- Lets the user see a fuse through the roof of a shut nylon cover.
- Seat, measured from its centre: a rebate 20.4 x 12.2 mm, corner radius 2.3 mm, 1 mm deep. The part should finish flush with the roof.
- The rebate's ledge is open at both short ends over a width of 7.6 mm.
- Below each opening a rib crosses the roof, inner face 10.2 mm from centre, 0.9 mm thick. Its foot is 4 mm below the ledge, except for an arch 5.7 mm wide in the middle.
- Nuts stand 15 mm from centre at each end, 9.2 mm over corners, with tops 2 mm below the ledge. Spring washers under them reach up to 6 mm below it.
- It goes in from above by hand and must stay in when the cover is handled.
- UL 94 V-0; 200,000 a year.

Clear, tough and flame retardant points to polycarbonate, injection moulded in a polished cavity. The pane is 20.2 x 12 x 1 mm, which leaves 0.1 mm all round in the rebate and lies flush.

The open ends of the ledge leave room for one clip each, 7.4 mm wide and 1.1 mm thick. The barbs pass the ribs with 0.35 mm of bending. On a 4.2 mm arm that is 1.5 x 1.1 x 0.35 / 4.2² = 3.3% strain, bearable for a single fitting. Their catching faces lie 4.2 mm below the pane, 0.2 mm past the rib's foot, so they still snap home if the mouldings vary a little.

The clips end 5.2 mm down, above the spring washers. Each barb is left out over the middle 4.9 mm, where the nut's corner comes within about 0.2 mm of the arm. The arms blend into the pane with a small bevel at the root.

The part in CadQuery (millimetres):

```python
"""Window."""

from math import radians, tan
import cadquery as cq

WALL = 1.0
DRAFT, PLAY = 0.6, 0.1
BREAK = 0.4
COVER_DRAFT = 1.5
PANE_L = 20.2
PANE_W = 12
PANE_R = 2.2
PANE_T = 1
CLIP_W = 7.4
CLIP_T, CLIP_CATCH, CLIP_L, CLIP_BARB = 1.1, 4.2, 5.2, 0.45  # springs 0.35 on an arm of 4.2: 3.3% strain at most
ARCH_W = 5.7

end, knee = PANE_L / 2, PANE_L / 2 + CLIP_CATCH * tan(radians(DRAFT))
outline = cq.Sketch().rect(PANE_L, PANE_W).vertices().fillet(PANE_R)
window = cq.Workplane("XY").placeSketch(outline).extrude(PANE_T, taper=COVER_DRAFT)

# Clips, blended into the pane; their barbs are left out in the middle, where the nuts stand
inner, crest = end - CLIP_T, end + CLIP_BARB
tip_w = CLIP_W - 2 * CLIP_L * tan(radians(DRAFT))
sides = (
    cq.Workplane("YZ")
    .polyline([(-CLIP_W / 2, 0), (CLIP_W / 2, 0), (tip_w / 2, -CLIP_L), (-tip_w / 2, -CLIP_L)])
    .close()
    .extrude(crest + WALL)
)
clip = (
    cq.Workplane("XZ")
    .polyline([(inner - 3 * PLAY, 0), (inner, -3 * PLAY), (inner + PLAY / 2, -CLIP_L), (knee, -CLIP_L),
               (crest, -CLIP_CATCH - 2 * PLAY), (crest, -CLIP_CATCH), (knee, -CLIP_CATCH), (end, 0)])
    .close()
    .extrude(CLIP_W, both=True)
    .intersect(sides)
)
gaps = (
    cq.Workplane("XY")
    .rarray(2 * knee + WALL, 1, 2, 1)
    .rect(WALL, ARCH_W - 2 * BREAK)
    .extrude(-CLIP_L)
)
window = window.union(clip).union(clip.mirror("YZ")).cut(gaps)

result = window
```
